Two M8 screws clamp the end of a steel step tube against a flat deck, and they would crush it. I need an insert that stops this.

The tube is 28 mm outside with a 3 mm wall. Measured from its open end, the screws cross its axis at 20 and 65 mm, through 9 mm holes in both walls. Each is tightened to 25 Nm, which is about 16 kN of clamping. The tube stays straight for 140 mm from that end. The insert goes in from the open end and must stay there for good; the step is then painted. The step stands outdoors at times and gets wet. Quantity: 60 a year.

A solid bar carries the clamping force straight through the tube, so the walls cannot flatten and the screws stay tight. S235 welds to the tube without trouble and is turned from bright bar.

The bore is nominally 22 mm. A diameter of 21.7 mm slides in by hand and leaves the wall only 0.15 mm a side to give before it is backed.

The length is 85 mm. That puts each screw 20 mm from an end, so the plug works either way round and lies flush with the tube's mouth. Two 9 mm cross holes match those in the tube and give the M8 screws 1 mm of play. Both ends have a 1 mm chamfer to start the plug past the burr of the sawn tube.

CAD program (CadQuery, mm):

```python
"""Step plug. Fills the tube where its screws clamp it."""

import cadquery as cq

BODY_Y = 550
STEP_D = 28
STEP_WALL = 3
STEP_FRONT = -95

CLEAR = {3: 3.4, 4: 4.5, 5: 5.5, 6: 6.6, 8: 9, 10: 11, 12: 13.5, 16: 17.5}
STEP_BOLTS = [(STEP_FRONT, y) for y in (-520, -475)]
STEP_ENDS = (-455, -BODY_Y - 10)

r = STEP_D / 2 - STEP_WALL - 0.15
plug = cq.Workplane("XY").circle(r).extrude(85).faces("<Z or >Z").edges().chamfer(1)
holes = (
    cq.Workplane("XZ")
    .pushPoints([(0, STEP_ENDS[0] - y) for _, y in STEP_BOLTS])
    .circle(CLEAR[8] / 2)
    .extrude(STEP_D / 2, both=True)
)

result = plug.cut(holes)
```
